Spur planets in a robot's joint drive need a hard face to brush against, because the floor behind them is soft aluminium. They sweep from 4.2 to 19.2 mm radius round the drive's axis and run 0.1 mm ahead of this face with only light, chance contact; the part lies in a 41.5 mm bore with the fixed ring gear's end on its rim, and a sun gear 10.8 mm across passes through its middle. Flush in the same floor sits the rotor's ball bearing, whose outer ring has a flange of 19.5 mm that should not be able to creep forward, and every tenth of a millimetre of thickness lengthens the drive, of which 420 are made a year.

Nothing presses on this face steadily, so hardness matters and strength hardly does. Hard spring steel strip of 0.3 mm gives a finished surface at almost no length; cutting it by laser needs no tool, and tumbling takes off the burr that would otherwise scrape the gears.

The outside is 41.2 mm, which drops into the 41.5 bore with 0.15 all round and still lies under the ring gear, so it needs no fastening.

The 17 mm bore clears the 10.8 mm sun gear by 3.1 all round. It also overlaps the bearing's 19.5 mm flange by 1.25, and so shuts the bearing in.

The model, in build123d:

```python
"""Thrust ring."""

from build123d import *

THRUST_T = 0.3
THRUST_RING = (17, 41.2)
SUBTRACT = Mode.SUBTRACT
FROM_BOTTOM = (Align.CENTER, Align.CENTER, Align.MIN)


def posts(points, d, z0, z1, plane=Plane.XY, mode=Mode.ADD):
    with Locations(*[plane.location * Pos(x, y, min(z0, z1)) for x, y in points]):
        Cylinder(d / 2, abs(z1 - z0), align=FROM_BOTTOM, mode=mode)


def holes(points, d, z0, z1, plane=Plane.XY):
    posts(points, d, z0, z1, plane, SUBTRACT)


CENTRE = [(0, 0)]


def make_washer(bore, outside, thickness):
    with BuildPart() as piece:
        posts(CENTRE, outside, 0, thickness)
        holes(CENTRE, bore, 0, thickness)
    return piece.part


result = make_washer(*THRUST_RING, THRUST_T)
```
